The lid of an instrument turns on a hollow hinge barrel, 10.6 mm across with a 2 mm wall and open below. Four thin lamp leads, 0.6 mm each, run through the barrel close to the hinge axis and on into the lid. To let them in, the front half of the barrel is cut away at mid length. This piece closes the gap.

- The opening is 7.2 mm wide at the top and narrows to 7.0 mm at the bottom. Its upper edge lies 0.2 mm in front of the axis; below, where the barrel is open, it has none.
- The leads need a clear radius of 3.3 mm round the axis.
- The lid swings 133°. A fixed bar passes 6 mm below the axis.
- No load but a finger's touch.
- 2,000 a year, in the lid's colour or black.

Half a ring in front of the axis closes the gap and goes round the leads, so the piece is just that: a half shell moulded in black PC-ABS and glued in.

It is 10.2 mm across, 0.2 mm inside the barrel's surface all round, so that it never stands proud and clears the fixed bar by 0.9 mm. The bore is about 7 mm and leaves the leads their 3.3 mm radius. The wall between is about 1.5 mm, enough to butt on the barrel's cut edges. The upper end stops 0.35 mm in front of the axis at the sides and 0.31 mm at mid width, which leaves 0.11 to 0.15 mm for glue. The lower end stays free, as the barrel is open there.

At 6.8 mm wide it has 0.2 mm of play on each side at the top and about 0.1 mm at the bottom.

The mould opens along the hinge axis. Outside and bore both taper by 1° from the middle, so neither needs a slide.

The model, in OpenSCAD:

```openscad
// Cable guard. Z runs along the hinge axis from the guard's mid width, and -X points to the front.

$fn = 96;

KNUCKLE_R = 5.3;
GUARD_W = 6.8;

top = GUARD_W / 2;
outer_r = KNUCKLE_R - 0.2;
inner_r = KNUCKLE_R - 1.75;
lean = top * tan(1);
cut_lean = top * tan(0.7);
eps = 0.01;

// Ring with both walls drafted from the middle plane
module guard() {
    rotate_extrude()
        polygon([
            [inner_r, -top],
            [outer_r - lean, -top],
            [outer_r, 0],
            [outer_r - lean, top],
            [inner_r, top],
            [inner_r - lean, 0],
        ]);
}

// Open side, its faces drafted to the middle plane
module opening() {
    rotate([90, 0, 0])
        linear_extrude(height = 16, center = true)
            polygon([
                [-0.35, -top],
                [-0.35, -top - eps],
                [8, -top - eps],
                [8, top + eps],
                [-0.35, top + eps],
                [-0.35, top],
                [-0.35 + cut_lean, 0],
            ]);
}

difference() {
    guard();
    opening();
}
```
